- The lid under a sealed actuator that steers a model car through mud. It must keep a gasket squeezed all round and support the circuit board.
- z is from the finished underside, x and y from the middle.
- Housing above: rim at z 3.0, outside 63.65 x 29.65 mm, wall 1.5 mm. Its corner posts end at z 4.4.
- Gasket: oval cord, 1.35 mm wide and 1.1 mm high, to be closed to 0.8 mm; it pushes back with 0.45 N/mm.
- Four 2.6 mm screws come from below at x ±27.8, y ±10.8. Heads are 5.5 x 0.8 mm and may not stand out; each has a 2.5 x 0.8 mm O-ring.
- Board: 23.6 mm wide, underside at z 2.4.
- Motor: 24.4 mm, x 10.65, down to z 3.7; its boss reaches z 2.1, and its two solder tabs, at y ±8.5, reach z 1.8.
- IP65, 20,000 a year.

The hard part is the 55.6 mm between screws: a plain 1.4 mm floor would bow there and let the gasket relax. Two skirts, 49.6 mm long and 1.2 mm thick, therefore rise inside the housing to z 10 and work as beams. They are hollowed where the motor's can comes close.

The corner posts stop at z 4.4 against the housing's, so the screws cannot crush the gasket past 0.8 mm. A lip with 0.1 mm of play centres the lid.

Each wafer head lies flush in a 0.8 mm counterbore. The O-ring's pocket above it is 0.6 mm deep, which squeezes the cord by a quarter and leaves 0.8 mm of wall under the gasket's seat at z 2.2.

Low rests and two round posts stop 0.2 mm under the board. Injection-moulded PA6-GF30 forms all this in one straight pull.

The part in build123d (millimetres):

```python
"""Bottom cover."""

import math
from collections import namedtuple
from build123d import *

LENGTH, WIDTH, CORNER_R = 63, 29, 1.5
RIM_Z = 2.2  # bottom cover's sealing face
SHOULDER_Z = 34.1  # middle case's upper sealing face
SEAM = 0.8  # gap that a gasket fills
CASE_Z = RIM_Z + SEAM
OUTPUT_X = -18.5
FOOT_CHAMFER = 0.8
DRAFT, STEEP_DRAFT = 0.6, 1.5  # walls; low ribs and bosses
SPREAD = 2 * (SHOULDER_Z - CASE_Z) * math.tan(math.radians(DRAFT))  # the draft widens the case's foot
WALL = 1.5
INNER_R = 0.5
FLOOR_T = 1.4
LIP_T, LIP_PLAY = 0.8, 0.1  # locating lip inside the seam
LOWER_LIP_Z = 4.4
SKIRT_L, SKIRT_T, SKIRT_Z = 49.6, 1.2, 10  # the bottom cover's long lips rise as beams that keep its gasket squeezed
SCREW_X, SCREW_Y = 55.6, 21.6  # pitch of the case screws
FOOT_POST_R = 3.5
CLEAR_D = 2.8
COUNTERBORE_D, COUNTERBORE_H = 5.7, 0.8  # shallow, so that a full wall lies between the O-ring's pocket and the gasket's seat
RING_POCKET_D = 4.6
RING_POCKET_H = 0.6
LEDGE_X, LEDGE_Y, LEDGE_T, BOARD_PLAY = -13, 10.6, 1.4, 0.2  # rests under the board's long edges, and the gap they leave
REST_X, REST_D = 18.5, 2.4  # posts under the board's motor end
LEAD_IN = 0.3
Gear = namedtuple("Gear", "module teeth shift angle thinning")  # the actuator's gears, which serve here only to place the motor
THIN, THINNER = 0.015, 0.045  # taken off the teeth for backlash
OUTPUT_THIN = 0.06
MOTOR_PINION, FIRST_WHEEL = Gear(0.3, 11, 0.45, 20, THIN), Gear(0.3, 74, -0.45, 20, THINNER)
THIRD_PINION, OUTPUT_WHEEL = Gear(0.8, 14, 0.4, 25, THIN), Gear(0.8, 27, -0.4, 25, OUTPUT_THIN)
CENTRE_X = OUTPUT_X + THIRD_PINION.module * (THIRD_PINION.teeth + OUTPUT_WHEEL.teeth) / 2
MOTOR_X = CENTRE_X + MOTOR_PINION.module * (MOTOR_PINION.teeth + FIRST_WHEEL.teeth) / 2
RELIEF_H = 0.2
MOTOR_D = 24.4
MOTOR_TAB_PITCH = 17
SEAT_PLAY = 0.1
BOARD_Z = 2.4
BOARD_W = 23.6
ON = (Align.CENTER, Align.CENTER, Align.MIN)
SIDES = (-1, 1)
CORNERS = [(i * SCREW_X / 2, j * SCREW_Y / 2) for i in SIDES for j in SIDES]


def up(z):
    """A sketch plane for features that rise from z."""
    return Plane.XY.offset(z)


def down(z):
    """A sketch plane for features that hang from z; its y is mirrored."""
    return Plane((0, 0, z), x_dir=(1, 0, 0), z_dir=(0, 0, -1))


def taper(height, angle=DRAFT):
    return height * math.tan(math.radians(angle))


def drafted(plan, height, angle=DRAFT):
    """The two ends of a ruled loft with draft: the plan, and the same drawn in at that height."""
    face = plan.face()
    far = Face(face.outer_wire().offset_2d(-taper(height, angle), kind=Kind.INTERSECTION))
    return [face, Pos(face.normal_at() * height) * far]


def room(length, width, post_r, x=0, corners=CORNERS):
    """Plan of a room of the case, less the posts that carry the screws."""
    with BuildSketch() as plan:
        with Locations((x, 0)):
            RectangleRounded(length, width, INNER_R)
        with Locations([(cx + math.copysign(post_r, cx), cy + math.copysign(post_r, cy)) for cx, cy in corners]):
            RectangleRounded(4 * post_r, 4 * post_r, post_r, mode=Mode.SUBTRACT)
    return plan.sketch


with BuildPart() as cover:
    with BuildSketch(down(RIM_Z)):
        RectangleRounded(LENGTH + SPREAD, WIDTH + SPREAD, CORNER_R + SPREAD / 2)
    extrude(amount=RIM_Z, taper=STEEP_DRAFT)
    chamfer(cover.edges().group_by(Axis.Z)[0], FOOT_CHAMFER)
    length, width = (size + SPREAD - 2 * (WALL + LIP_PLAY) for size in (LENGTH, WIDTH))
    with BuildSketch(up(RIM_Z)):
        RectangleRounded(length, width, INNER_R + LEAD_IN)
    extrude(amount=LOWER_LIP_Z - RIM_Z, taper=DRAFT)
    chamfer(cover.edges().group_by(Axis.Z)[-1], RELIEF_H)
    loft(drafted(down(LOWER_LIP_Z) * room(length - 2 * LIP_T, width - 2 * LIP_T, FOOT_POST_R), LOWER_LIP_Z - FLOOR_T, STEEP_DRAFT), ruled=True, mode=Mode.SUBTRACT)

    # skirts between the corner posts, hollowed beside the motor
    for side in SIDES:
        with BuildSketch(up(FLOOR_T), mode=Mode.PRIVATE) as skirt:
            with Locations((0, side * ((width - SKIRT_T) / 2 + taper(RIM_Z - FLOOR_T)))):
                Rectangle(SKIRT_L, SKIRT_T)
            with Locations((MOTOR_X, 0)):
                Circle(MOTOR_D / 2 + SEAT_PLAY, mode=Mode.SUBTRACT)
        loft(drafted(skirt.sketch, SKIRT_Z - FLOOR_T), ruled=True)
    chamfer(cover.edges().group_by(Axis.Z)[-1].filter_by(Axis.Y), SKIRT_T)
    lead_ins = cover.edges().group_by(Axis.Z)[-1].filter_by(Axis.X).group_by(Axis.Y)
    chamfer(lead_ins[0] + lead_ins[-1], RELIEF_H)

    # rests for the board
    with BuildSketch(up(FLOOR_T)):
        with Locations([(LEDGE_X, side * BOARD_W / 2) for side in SIDES]):
            Rectangle(LEDGE_T, 2 * (BOARD_W / 2 - LEDGE_Y))
        with Locations([(REST_X, side * MOTOR_TAB_PITCH / 2) for side in SIDES]):
            Circle(REST_D / 2)
    extrude(amount=BOARD_Z - BOARD_PLAY - FLOOR_T, taper=STEEP_DRAFT)

    # screw seats, each with a pocket for its O-ring
    with Locations(CORNERS):
        for diameter, depth in ((COUNTERBORE_D, COUNTERBORE_H), (RING_POCKET_D, COUNTERBORE_H + RING_POCKET_H), (CLEAR_D, LOWER_LIP_Z)):
            Cylinder(diameter / 2, depth, align=ON, mode=Mode.SUBTRACT)

result = cover.part
```
